If the control fails, a loaded table runs into the motor end of its axis at 600 mm/s with 21 J. Give me the bumper that stops it there.

It stands on a round cast boss, 36 mm across, concentric with a turning 16 mm ball screw. The boss has a recess 26 mm in diameter and 3 deep, with a groove of 27.6 mm, 1.5 wide, at its floor. The table's flat end should first touch 19 mm from the boss's face. After 7 mm more, other parts collide. The table's face covers the whole boss, apart from a 19 mm hole for the screw.

The bumper must push in by hand, stay put without glue or screws, and never rub on the screw in normal running. Expect some grease and air of 5 to 40 °C. One per axis, 3,000 axes a year.

I use a urethane ring of 90 Shore A, since it must absorb 21 J within 7 mm. Stopping in 6 mm means 21 / 0.006 = 3.5 kN on average. The ring is 36 mm outside, as wide as its boss, and 19 mm long, so 6 mm is a compression of 32%.

The 19 mm bore clears the screw by 1.5 mm all round and matches the hole in the table. That leaves 734 mm² of section to carry the load. Under full compression the ring also bulges inward; whether it then touches the screw has to be tested, together with the peak force.

The foot is 26.4 mm across, a light press in its recess. A 27.6 mm bead at its end squeezes through and springs into the groove, which holds the ring without glue. It is pressed round a mandrel in a two-plate mould.

The part in CadQuery (millimetres):

```python
"""Ring bumper. Along z from the face that it stands on; its foot lies below."""

import cadquery as cq

SCREW_ROOM_D = 19  # where the screw passes through a piece
BUMPER_EDGE = 0.6
RING_D, RING_BORE, RING_L = 36, SCREW_ROOM_D, 19  # a ring round the screw at the motor end
RING_FOOT_D, RING_SEAT, RING_GRIP = 26, 3, 0.4
BEAD_D, BEAD_W = 27.6, 1.5  # the ring's foot springs into a groove in its seat

foot = (
    cq.Workplane("XY", origin=(0, 0, -RING_SEAT))
    .circle((RING_FOOT_D + RING_GRIP) / 2)
    .extrude(RING_SEAT)
)
bead = cq.Workplane("XY", origin=(0, 0, -RING_SEAT)).circle(BEAD_D / 2).extrude(BEAD_W)

bumper = (
    cq.Workplane("XY")
    .circle(RING_D / 2)
    .extrude(RING_L)
    .union(foot)
    .union(bead)
    .faces("<Z or >Z")
    .edges()
    .chamfer(BUMPER_EDGE)
    .faces(">Z")
    .workplane()
    .hole(RING_BORE)
)

result = bumper
```
